This housing joins motor, knife drive and supports in a hand-held cloth cutter. Datum: the knife's centre on its outer face; x back, y up, z outward.

- Rotor axis: in plane z −14, leaning 30° back, passing 20 mm ahead of the knife axle; s runs up it from there.
- Bearings: 26 × 8 at s 59.5, over a 1.2 mm wave washer; 13 × 5 at s −16, floating.
- Knife: 100 mm across, 1 mm thick.
- Gear: 30.4 mm across, 28.4 mm at the pitch circle, z −18.3 to −9.7, on a fixed axle with a 6 mm end. Behind it a 12 × 1.2 mm thrust washer; in front, at z −6.4, a 35.5 × 3 mm felt ring that keeps the grease in.
- Standard: face z −4, M4 at (−35, 19), (15, 30), (17, −14).
- Motor cover: 95.3 mm mouth, seam at s 80.5, two M4 screws 78 mm apart.
- M4 for oiler (−5.5, 57.5, −4), sharpener (22.1, 0.6, −24) and (17.3, 13.8, −24), safety plate (23.6, 49.8, 11), and earth (18.3, 96.8, −57.7), inside the motor cover. M6 grease cup (−13, 7.5, −31).
- Front guard: 2 mm lip at x −51.5, groove 8 × 2; M2 for its brake.
- A 60 mm fan above the large bearing blows downward and out.
- Cloth passes below y −27.
- Jam: 5 Nm at the knife. 4,000 a year.

Bearing seats, gear pocket and guard arm have to keep their places relative to each other, so I make them one piece. At 4,000 a year a die pays, and A380 aluminium keeps it light. The casting has 1.5° draft on the arm and 0.4 mm of stock on the main seats. Both bearing seats are then bored from the motor side along one axis.

A bowl surrounds the fan, with five slots for the air through its floor, which is about 3 mm thick. Below it a narrow barrel holds the worm and its tip bearing. The web round the gear is only 2.6 mm thick, with bosses where screws enter. The axle is clamped through a 4.4 mm back wall.

A jam puts 5,000 / 14.2 = 352 N on the gear's teeth, which this wall and the closed pocket round it carry. The lower edge stops at y −21, 6 mm clear of the cloth's limit. The lip and groove run off both ends of the arm's tip, so the guard can slide on.

CAD program (CadQuery, mm):

```python
"""Gearbox. Origin on the rotor axis at s = 0, z up that axis, y away from the knife; SIDE is the place of the brief's datum."""

from functools import cache
from math import radians, tan
import cadquery as cq


def pos(x, y, z=0):
    return cq.Location(cq.Vector(x, y, z))


def rot(x=0, y=0, z=0):
    """Turns about x, then about the turned y, then about the turned z."""
    origin = cq.Vector(0, 0, 0)
    return (cq.Location(origin, cq.Vector(1, 0, 0), x)
            * cq.Location(origin, cq.Vector(0, 1, 0), y)
            * cq.Location(origin, cq.Vector(0, 0, 1), z))


CLEAR = {2: 2.4, 2.5: 2.9, 3: 3.4, 4: 4.5}  # clearance holes, ISO 273 medium
PITCH = {2: 0.4, 2.5: 0.45, 4: 0.7, 5: 0.8, 6: 1}
CENTRES = 20
WORM_NECK = -8
END_D = 13  # 686 bearing on the worm's tip
END_TOP = -11
END_FLOOR = -17
AXLE_PILOT = 6
AXLE_Z, MOTOR_Y, LEAN = 56, 14, 30
HEAD = pos(0, 0, AXLE_Z) * rot(x=90)
SIDE = pos(CENTRES, 0) * rot(y=-LEAN) * pos(0, -MOTOR_Y, -AXLE_Z) * HEAD  # the blade's place on the gearbox
FLIP = rot(x=180)
NEAR = rot(x=90)
FAR = rot(x=-90)
BOWL_Z, BOWL_R, FLOOR_Z, SEAM_Z, SEAM_R, SPIGOT_D, SPIGOT_Z = 54.5, 40, 58, 80.5, 49.5, 94.5, 82.5
ARM_R, ARM_BACK, HOOD_R, HOOD_FRONT, HOOD_END, TIP_X, DIE_DRAFT, BLEND = 53.5, -11, 51, 1, 35, -51.5, 1.5, 1
RAIL_T, RAIL_GROOVE, RAIL_H = 2, 8, 2  # the front guard hooks behind this rail
PAD_Z, WEB_Z, WEB_T, POCKET_D, POCKET_Z, THRUST_D, BOSS_Z, STOCK = -4, -4.6, 2.6, 32, -19.6, 16, -24, 0.4
RING_SEAT_D = 35
RING_Z = -6.4
WEB = [(TIP_X, 32, 1.5), (TIP_X, -4, 1.5), (-37, -4, 5), (-9, -21, 20), (21, -21, 9),
       (29, -8, 12), (29, 24, 8), (41.5, 41.5), (-14.5, 73.5)]
ARM_ENDS = [(-12.3965, 52.044, 10), (-42.8748, 32, 5)]  # where the arm's arc meets the web
WEB_POCKET = [(-47.5, -0.5, 2), (-20, -2, 2), (25.5, -2, 2), (25.5, 25, 8), (33, 39, 2),
              (-10, 64, 2), (-8, 49, 4), (-32, 40, 30), (-47.5, 19, 20)]
BARREL_R, BARREL_END, TUNNEL_D, HUB_TOP, OUTLETS = 10.6, -20.5, 15.8, 68, (15, 37, 59, 153, 175)
STANDARD_SCREWS, SCREW_BOSS_Z = [SIDE * pos(x, y) for x, y in [(-35, 19), (15, 30), (17, -14)]], -14
TIE_R, TIE_SEAT = 39, 63.5  # the two screws that draw the motor cover down, at 1 Nm; serrated washers on bare seats earth them
TIES = [rot(z=angle) * pos(TIE_R, 0) for angle in (90, 270)]
UNDERSIDE = pos(0, 0, BOWL_Z) * rot(x=-1)
FAR_UNDERSIDE = UNDERSIDE * pos(0, -MOTOR_Y - ARM_BACK) * rot(x=2)
THUMB = UNDERSIDE * pos(15.5, -25)  # the safety plate's screw
POST, POST_W, POST_IN, POST_OUT, POST_TOP = rot(z=16), 9, 39, 45.7, 98  # earth post, bare of paint, that rises inside the motor cover
EARTH = POST * pos(0, POST_OUT, SPIGOT_Z) * rot(DIE_DRAFT - 90, 0, 180) * pos(0, 10.5)
GREASE_Y = 17
GREASE = pos(5, GREASE_Y) * FAR
BEARING_D = 26
BEARING_Z = 59.5
PRELOAD_GAP = 1.2
SEAT_Z = BEARING_Z - PRELOAD_GAP
STANDARD_T = 2.5
STANDARD_R = 49
STRIP_Y = 6.8
STRIP_THREAD = 6.5
STRIP = pos(TIP_X, 20.8, ARM_BACK) * rot(y=DIE_DRAFT - 90) * pos(-ARM_BACK - STRIP_Y, 0)
FLANGE_END = 30
OILER = SIDE * pos(-5.5, 57.5) * rot(z=16)
KEY_W = 2
KEY_H = 1.2
STONE_ANGLE = 20
ARM_FRAME = SIDE * rot(z=STONE_ANGLE)
ARM_SCREWS = [ARM_FRAME * pos(x, y) for x, y in [(21, -7), (21, 7)]]
ARM_THREAD = 9.5
CUP_STEM = -9.5


def rounded(face, corners):
    """Rounds those corners of a face that are given as (x, y, radius)."""
    for x, y, *radius in corners:
        if any(radius):
            corner = min(face.Vertices(), key=lambda v: (v.Center() - cq.Vector(x, y, 0)).Length)
            face = face.fillet2D(radius[0], [corner])
    return face


def outline(*corners):
    """A face through corners (x, y) or (x, y, radius)."""
    wire = cq.Wire.makePolygon([cq.Vector(c[0], c[1], 0) for c in corners], close=True)
    return rounded(cq.Face.makeFromWires(wire), corners)


def oblong(x0, x1, y0, y1, radius=0):
    return outline((x0, y0, radius), (x1, y0, radius), (x1, y1, radius), (x0, y1, radius))


def pad(face, z0, z1, draft=0, blend=0):
    """Extrudes a face from z0 to z1, narrowing by the draft, and rounds the edges at z1 by the blend."""
    solid = cq.Solid.extrudeLinear(face, cq.Vector(0, 0, abs(z1 - z0)), draft)
    prism = cq.Workplane(obj=solid.clean())
    if blend:
        prism = prism.faces(">Z").edges().fillet(blend)
    if z1 < z0:
        prism = prism.mirror("XY")
    return prism.translate((0, 0, z0))


def turn(*corners):
    """Revolves corners (radius, z) about z."""
    profile = outline(*corners).moved(rot(x=90))
    return cq.Workplane(obj=cq.Solid.revolve(profile, 360, cq.Vector(0, 0, 0), cq.Vector(0, 0, 1)))


def boss(d, z0, z1, draft=0):
    return turn((0, z0), (d / 2, z0), (d / 2 - abs(z1 - z0) * tan(radians(draft)), z1), (0, z1))


bore = boss


def tapped(d, depth):
    """A blind thread down from z = 0, drilled three pitches deeper."""
    r, end = (d - PITCH[d]) / 2, -depth - 3 * PITCH[d]
    return turn((0, 0), (d / 2, 0), (d / 2, -depth), (r, -depth), (r, end), (0, end - 0.6 * r))


def at(tool, *places):
    """Copies of a tool at the given places."""
    return cq.Workplane().newObject([tool.val().moved(place) for place in places])


@cache
def head_outline():
    """Guard arm, neck and the web round the gears."""
    corners = [*WEB, *ARM_ENDS]
    points = [cq.Vector(c[0], c[1], 0) for c in corners]
    sides = cq.Wire.makePolygon([points[-1], *points[:-1]]).Edges()
    middle = cq.Vector(-ARM_R / 2, ARM_R * 3 ** 0.5 / 2, 0)
    arc = cq.Edge.makeThreePointArc(points[-2], middle, points[-1])
    face = cq.Face.makeFromWires(cq.Wire.assembleEdges([*sides, arc]))
    return rounded(face, corners)


def bowl_body():
    seam, spigot = SEAM_Z + STOCK, SPIGOT_D / 2 + STOCK
    return (
        turn((0, BOWL_Z - 0.1), (BOWL_R - 0.3, BOWL_Z - 0.1, 2), (SEAM_R, SEAM_Z - 1.5), (SEAM_R, seam),
             (spigot, seam), (spigot, SPIGOT_Z), (0, SPIGOT_Z))
        .cut(at(pad(oblong(-50, 50, -50, 50), -5, 0), UNDERSIDE, FAR_UNDERSIDE))
        .cut(at(pad(outline((-4.2, -4, 3.5), (12, -4.8), (12, 4.8), (-4.2, 4, 3.5)), BOWL_Z - 1, TIE_SEAT), *TIES))
    )


def bowl_room():  # the inside of the bowl and the worm's tunnel
    thumb_x, thumb_y, _ = THUMB.toTuple()[0]
    seat, floor = END_D / 2 - STOCK, END_FLOOR + STOCK
    return (
        turn((0, HUB_TOP), (16, HUB_TOP, 1), (16.6, FLOOR_Z, 1.5), (BOWL_R - 2, FLOOR_Z, 2),
             (44.4, 75.5, 5), (44.8, SPIGOT_Z), (0, SPIGOT_Z))
        .cut(at(pad(oblong(-7.5, 20, -7.5, 7.5, 7), FLOOR_Z - 1, TIE_SEAT + 4, 3), *TIES))
        .cut(at(bore(10, FLOOR_Z - 1, FLOOR_Z + 6, 4), pos(thumb_x, thumb_y)))
        .cut(at(pad(oblong(-POST_W / 2 - 0.7, POST_W / 2 + 0.7, POST_IN - 0.7, 55, 1.5),
                    FLOOR_Z - 1, SPIGOT_Z, 1), POST))
        .union(boss(BEARING_D + 1.2, HUB_TOP, HUB_TOP - 2, 45))
        .union(boss(BEARING_D - 2 * STOCK, HUB_TOP, SEAT_Z + STOCK, 3))
        .union(boss(20, SEAT_Z + STOCK, FLOOR_Z, 5))
        .union(turn((0, FLOOR_Z), (TUNNEL_D / 2, FLOOR_Z), (TUNNEL_D / 2 - 0.7, WORM_NECK),
                    (seat, END_TOP), (seat - 0.3, floor), (0, floor)))
    )


def rail_groove():
    return pad(oblong(TIP_X + RAIL_T, TIP_X + RAIL_T + RAIL_GROOVE, -8, 38), ARM_BACK, ARM_BACK + RAIL_H, 5, blend=0.5)


def gearbox_casting():
    p = (
        at(pad(head_outline(), ARM_BACK, HOOD_FRONT, DIE_DRAFT, BLEND), SIDE)
        .cut(at(pad(oblong(-60, -30, -10, HOOD_END), HOOD_FRONT + 1, WEB_Z, 3), SIDE))
        .union(at(pad(head_outline(), ARM_BACK, PAD_Z + STANDARD_T, DIE_DRAFT, BLEND), SIDE))
        .cut(at(pad(outline(*WEB_POCKET), ARM_BACK, WEB_Z - WEB_T, 5, BLEND), SIDE))
        .cut(at(rail_groove(), SIDE))
        .union(turn((0, BARREL_END), (BARREL_R - 0.7, BARREL_END, 4.5), (BARREL_R, BOWL_Z + 2), (0, BOWL_Z + 2)))
        .union(at(pad(oblong(-BARREL_R - 0.4, BARREL_R + 0.4, BARREL_END - 0.4, BOWL_Z + 20, 5),
                      MOTOR_Y + WEB_Z - 1, 0, DIE_DRAFT), NEAR))
        .cut(cq.Workplane(origin=(0, 0, FLOOR_Z - 1.8)).box(300, 300, 150, centered=(True, True, False)))
    )
    p = (
        p.cut(at(bore(2 * STANDARD_R + 1, HOOD_FRONT + 1, WEB_Z, 2), SIDE))
        .cut(at(pad(outline((-10.7, 40), (-10.7, -30), (60, -30), (60, 80), (-13.2, 80), (-11.6, 58)),
                    HOOD_FRONT + 1, WEB_Z, 1), SIDE))
        .cut(at(bore(2 * HOOD_R + 0.2, HOOD_FRONT + 1, PAD_Z + STANDARD_T, 2), SIDE))
        .union(at(boss(POCKET_D + 7, WEB_Z - 1, BOSS_Z, DIE_DRAFT), SIDE))
        .union(at(boss(POCKET_D + 6, WEB_Z, PAD_Z + STOCK), SIDE))
        .union(at(boss(9.5, WEB_Z - 1, SCREW_BOSS_Z, 2), *STANDARD_SCREWS, OILER))
        .union(at(boss(9, WEB_Z, PAD_Z), *STANDARD_SCREWS, OILER))
        .union(at(boss(9, PAD_Z, PAD_Z + STOCK), *STANDARD_SCREWS))
        .union(at(pad(oblong(-KEY_W / 2, KEY_W / 2, -5.8, -3.2), WEB_Z, PAD_Z + KEY_H, 2), OILER))
        .union(at(boss(9.5, WEB_Z - 1, BOSS_Z, DIE_DRAFT), *ARM_SCREWS))
        .union(at(boss(12, -GREASE_Y - 8, 0, DIE_DRAFT), GREASE))
        .cut(at(bore(4.4, 0, -8, 2), GREASE))
    )
    # stop for the safety plate
    p = p.union(at(pad(oblong(FLANGE_END + 0.3, FLANGE_END + 3.8, 51.5, BOWL_Z + 1.5, 1.5),
                       MOTOR_Y + WEB_Z - 1, MOTOR_Y + 7, 1), NEAR))
    return (
        p.union(bowl_body())
        .cut(bowl_room())
        .union(at(pad(oblong(-POST_W / 2, POST_W / 2, POST_IN, POST_OUT, 0.8), SPIGOT_Z, POST_TOP, DIE_DRAFT), POST))
        .cut(at(bore(POCKET_D + 1, PAD_Z + STOCK, POCKET_Z + STOCK, 2.5), SIDE))
        .cut(at(bore(2.9, PAD_Z + STOCK, SCREW_BOSS_Z + 2, 2), *STANDARD_SCREWS, OILER))
        .cut(at(pad(oblong(21, 35, -2.2, 2.2, 2), FLOOR_Z + 1, BOWL_Z - 1, 5), *[rot(z=angle) for angle in OUTLETS]))
    )


result = (
    gearbox_casting()
    .cut(turn((SPIGOT_D / 2, SEAM_Z), (60, SEAM_Z), (60, SPIGOT_Z), (SPIGOT_D / 2, SPIGOT_Z)))
    .cut(bore(BEARING_D, SEAT_Z, SEAM_Z))  # seat of a 629 bearing
    .cut(bore(END_D, END_FLOOR, 0))  # seat of a 686 bearing, which floats along it
    .cut(bore(END_D - 0.2, END_FLOOR - 0.5, 0))
    .cut(at(bore(CLEAR[4], TIE_SEAT, TIE_SEAT + 4), *TIES))
    .cut(at(bore(POCKET_D + 8, PAD_Z, 0), SIDE))
    .cut(at(bore(RING_SEAT_D, RING_Z, 0), SIDE))
    .cut(at(bore(THRUST_D, POCKET_Z, 0), SIDE))
    .cut(at(bore(AXLE_PILOT, POCKET_Z, BOSS_Z), SIDE))
    .cut(at(bore(10, PAD_Z, 0), *STANDARD_SCREWS))
    .cut(at(bore(4, PAD_Z, SCREW_BOSS_Z), *STANDARD_SCREWS, OILER))
    .cut(at(tapped(4, ARM_THREAD), *[screw * pos(0, 0, BOSS_Z) * FLIP for screw in ARM_SCREWS]))
    .cut(at(bore(4, -1, 11), THUMB, EARTH * FLIP))
    .cut(at(bore(6, CUP_STEM - 4.5, 0), GREASE))
    .cut(at(tapped(2, STRIP_THREAD), SIDE * STRIP))
)
```
